- **Job:** carry the motor's torque into the main gear of an unmanned helicopter.
- **Datum:** the main gear's lower face, z = 0, on the motor's axis.
- **Main gear:** acetal, 92 teeth, module 1.25, 20° pressure angle, profile shift −0.4, from z = 0 to 20. Its axis is 63.75 mm away and its root diameter is 110.9 mm.
- **Motor shaft:** 6 mm, with a flat 2.5 mm from its axis between z = 30 and 43.
- **Room along the shaft:** from a bearing at z = −3 to the motor at z = 46. Above z = 40 it lies inside a 16 mm bore.
- **Load:** 1.6 N m steady, 2.2 N m for seconds, at up to 12,400 rpm, in grease.
- It must come off the shaft when a motor is changed.
- 30 a year.

The centre distance leaves 2 × 63.75 / 1.25 − 92 = 10 teeth. So few would be undercut, so the profile is shifted by +0.4, which the gear's −0.4 matches. The tips are 15.8 mm across and clear the gear's root by 0.4 mm.

Each pinion tooth works 9.2 times as often as a gear tooth. I therefore hob it from 16MnCr5 and case-harden the teeth. Between the tooth root and the 6 mm bore 2.2 mm of steel remains.

The teeth are 22 mm wide and overlap the gear by 1 mm at each end. Above them a 10 mm neck, just under the root diameter, lets the hob run out. The 14 mm hub at the top gives 4 mm of wall for an M4 set screw. This bears on the shaft's flat at z = 36.5, and loosening it frees the pinion.

CAD program (OpenSCAD, mm):

```openscad
// Pinion. Its lower end is at z = 0 here, 1 mm below the main gear's lower face.

$fn = 96;
eps = 0.01;

LEAD_IN = 0.4;
MODULE = 1.25;
PINION_TEETH = 10;
SHIFT = 0.4;
BACKLASH = 0.1;
PINION_TOPPING = 0.1;
GEAR_W = 20;
PINION_W = GEAR_W + 2;
PINION_L = 41;
PINION_NECK_D = 10;
PINION_HUB_D = 14;
PINION_HUB_L = 7;
MOTOR_SHAFT_D = 6;
PINION_HUB_Z = PINION_L - PINION_HUB_L;
TAP_D = 4;
TAP_DEPTH = 4.8;
FLANK_STEPS = 16;

function polar(r, angle) = r * [cos(angle), sin(angle)];

// Points of the arc from a through b to c.
function arc(a, b, c) =
    let (
        u = b - a,
        v = c - a,
        m = a + [v.y * (u * u) - u.y * (v * v), u.x * (v * v) - v.x * (u * u)] / (2 * cross(u, v)),
        p = a - m,
        q = c - m,
        sweep = atan2(cross(p, q), p * q),
        first = atan2(p.y, p.x)
    )
    [for (i = [0 : FLANK_STEPS]) m + polar(norm(p), first + sweep * i / FLANK_STEPS)];

function tip_d(teeth, shift, topping = 0) = MODULE * (teeth + 2 + 2 * shift) - 2 * topping;

function involute(a) = tan(a) * 180 / PI - a;

// Involute teeth of 20 degrees, the first on +X.
module gear_outline(teeth, shift, topping = 0) {
    pressure = 20;
    pitch = MODULE * teeth / 2;
    base = pitch * cos(pressure);
    tip = tip_d(teeth, shift, topping) / 2;
    root = pitch - (1.25 - shift) * MODULE;
    thick = MODULE * (PI / 2 + 2 * shift * tan(pressure)) - BACKLASH;
    start = max(base, root);
    middle = (start + tip) / 2;

    function half(r) = thick / (2 * pitch) * 180 / PI + involute(pressure) - involute(acos(min(base / r, 1)));
    function spot(k, r, side) = polar(r, 360 * k / teeth + side * half(r));

    polygon([
        for (k = [0 : teeth - 1])
            each concat(
                [spot(k, root, -1)],
                arc(spot(k, start, -1), spot(k, middle, -1), spot(k, tip, -1)),
                arc(spot(k, tip, 1), spot(k, middle, 1), spot(k, start, 1)),
                [spot(k, root, 1)]
            )
    ]);
}

module neck_and_hub() {
    rotate_extrude()
        polygon([
            [0, PINION_W - eps],
            [PINION_NECK_D / 2, PINION_W - eps],
            [PINION_NECK_D / 2, PINION_HUB_Z],
            [PINION_HUB_D / 2, PINION_HUB_Z],
            [PINION_HUB_D / 2, PINION_L - LEAD_IN],
            [PINION_HUB_D / 2 - LEAD_IN, PINION_L],
            [0, PINION_L]
        ]);
}

// A bore with its lead-in.
module seat(d, depth) {
    translate([0, 0, -eps])
        cylinder(d = d, h = depth + 2 * eps);
    translate([0, 0, depth - LEAD_IN])
        cylinder(r1 = d / 2, r2 = d / 2 + LEAD_IN + eps, h = LEAD_IN + eps);
}

module pinion() {
    difference() {
        union() {
            linear_extrude(PINION_W)
                gear_outline(PINION_TEETH, SHIFT, PINION_TOPPING);
            neck_and_hub();
        }
        seat(MOTOR_SHAFT_D, PINION_L);
        translate([-PINION_HUB_D / 2 - eps, 0, PINION_L - PINION_HUB_L / 2])
            rotate([0, 90, 0])
                cylinder(d = TAP_D, h = TAP_DEPTH + eps);
    }
}

pinion();
```
